- The rod carries the thrust of a small air cylinder to the user's load. z runs from its tip; positions are with the rod in.
- Load: screwed on an M5 thread, 11 mm usable, with a 4 mm jam nut. The user must be able to hold the rod against turning.
- Barrel: front face at z 16, rod seal in a groove from z 18 to 20.5, 6 mm bronze bush from z 25.2 to 30.2. The rod moves out by 20.4 mm.
- Piston: 5.5 mm bore from z 52.4 to 69.2, pushed on from the tail. A lip 0.5 mm thick at each end is closed radially onto the rod. An O-ring 3.8 x 1 mm seals the joint.
- Tail room: 8 mm across, ending at z 73.5; the stop gives by up to 0.6 mm.
- Force 141 N, knocks of 800 N either way; damp air possible.
- Yearly need: 20,000.

The rod slides in bronze and through a seal, and may meet damp air. I turn it from stainless 303, which cuts freely, grind it centreless to 5.96 mm and passivate it.

The piston's lips close into two V grooves, centred at z 51.7 and 69.9, just outside its bore. Behind the first groove the rod drops to 5.46 mm, so the groove's taller flank is the shoulder that sets the piston's place. The O-ring's groove lies between them at z 65, with a 3.9 mm root. It is the weakest section: 800 N on 11.9 mm² gives at most 67 MPa.

Two flats 5 mm across take a spanner. They run out at z 16.6, ahead of the rod seal even with the rod in. A 30° cone behind the thread leads the rod through the seal at assembly.

The tail ends at z 72, 1.5 mm short of its room's end, more than the stop gives.

CAD program (FreeCAD, mm):

```python
"""Piston rod."""

import math

import FreeCAD as App
import Part
from FreeCAD import Vector

STROKE = 20
STROKE_SPARE = 0.4  # the stroke holds +1/0, so the tolerances of bumpers, piston, cover and bore may not shorten it
TRAVEL = STROKE + STROKE_SPARE
FRONT_WALL = 15.5
CORD_GROOVE_W, CORD_GROOVE_DEPTH = 1.4, 0.8
COVER_X = 53
RECESS_DEPTH = 0.7
PISTON_X = FRONT_WALL + TRAVEL
PISTON_L = COVER_X + RECESS_DEPTH - PISTON_X
PISTON_BORE = 5.5
HUB_SINK = 0.5  # below the bumper's face, so that the front lip stays 1.1 off the bush
ROD_SIZE, ROD_PLAY = 6, 0.04
ROD_D = ROD_SIZE - ROD_PLAY
ROD_L, ROD_OUT = 72, 16  # its tail stays 1.5 off the cover, more than a bumper gives
SHANK_D = PISTON_BORE - ROD_PLAY  # from the front V groove on, whose taller flank is the shoulder that the piston stops on
ROD_THREAD = 5
ROD_NOSE_L = 12.5
TIP_CHAMFER, TAIL_CHAMFER = 0.5, 0.3
SHOULDER_CONE = 30  # leads the rod through its seal
SHOULDER_L = (ROD_D - ROD_THREAD) / 2 / math.tan(math.radians(SHOULDER_CONE))
FLATS_AF, FLATS_END, FLATS_RUNOUT_R = 5, 15, 3
VEE_W, VEE_ROOT_W = 1.4, 0.5
VEE_ROOT_D = PISTON_BORE - (VEE_W - VEE_ROOT_W)
PISTON_ON_ROD = ROD_OUT + PISTON_X
VEE_INSET = HUB_SINK - VEE_W / 2
VEES = [PISTON_ON_ROD + VEE_INSET, PISTON_ON_ROD + PISTON_L - VEE_INSET]
GASKET_ON_ROD = 65
ROD_ROOT_D = PISTON_BORE - 2 * CORD_GROOVE_DEPTH


def vee_half_width(d):
    """From the middle of a V groove of the rod to its 45 degree flank, at diameter d."""
    return (VEE_ROOT_W + d - VEE_ROOT_D) / 2


# V grooves for the piston's lips, and the gasket's groove between them
profile = [
    (0, 0),
    (ROD_THREAD / 2 - TIP_CHAMFER, 0),
    (ROD_THREAD / 2, TIP_CHAMFER),
    (ROD_THREAD / 2, ROD_NOSE_L),
    (ROD_D / 2, ROD_NOSE_L + SHOULDER_L),
    (ROD_D / 2, VEES[0] - vee_half_width(ROD_D)),
    (VEE_ROOT_D / 2, VEES[0] - VEE_ROOT_W / 2),
    (VEE_ROOT_D / 2, VEES[0] + VEE_ROOT_W / 2),
    (SHANK_D / 2, VEES[0] + vee_half_width(SHANK_D)),
    (SHANK_D / 2, GASKET_ON_ROD - CORD_GROOVE_W / 2),
    (ROD_ROOT_D / 2, GASKET_ON_ROD - CORD_GROOVE_W / 2),
    (ROD_ROOT_D / 2, GASKET_ON_ROD + CORD_GROOVE_W / 2),
    (SHANK_D / 2, GASKET_ON_ROD + CORD_GROOVE_W / 2),
    (SHANK_D / 2, VEES[1] - vee_half_width(SHANK_D)),
    (VEE_ROOT_D / 2, VEES[1] - VEE_ROOT_W / 2),
    (VEE_ROOT_D / 2, VEES[1] + VEE_ROOT_W / 2),
    (SHANK_D / 2, VEES[1] + vee_half_width(SHANK_D)),
    (SHANK_D / 2, ROD_L - TAIL_CHAMFER),
    (SHANK_D / 2 - TAIL_CHAMFER, ROD_L),
    (0, ROD_L),
    (0, 0),
]
face = Part.Face(Part.makePolygon([Vector(r, 0, z) for r, z in profile]))
rod = face.revolve(Vector(0, 0, 0), Vector(0, 0, 1), 360)

# Spanner flats; their run-out lifts the seal's lip at assembly, and in use they stay ahead of it
cutter = FLATS_END - ROD_NOSE_L + 2 * FLATS_RUNOUT_R
for side in (1, -1):
    corner = Vector(
        -ROD_SIZE,
        side * (FLATS_AF + cutter) / 2 - cutter / 2,
        (ROD_NOSE_L + FLATS_END) / 2 - cutter / 2,
    )
    block = Part.makeBox(2 * ROD_SIZE, cutter, cutter, corner)
    block = block.makeFillet(FLATS_RUNOUT_R, [e for e in block.Edges if e.BoundBox.XLength > ROD_SIZE])
    rod = rod.cut(block)

result = rod
Part.show(result)
```
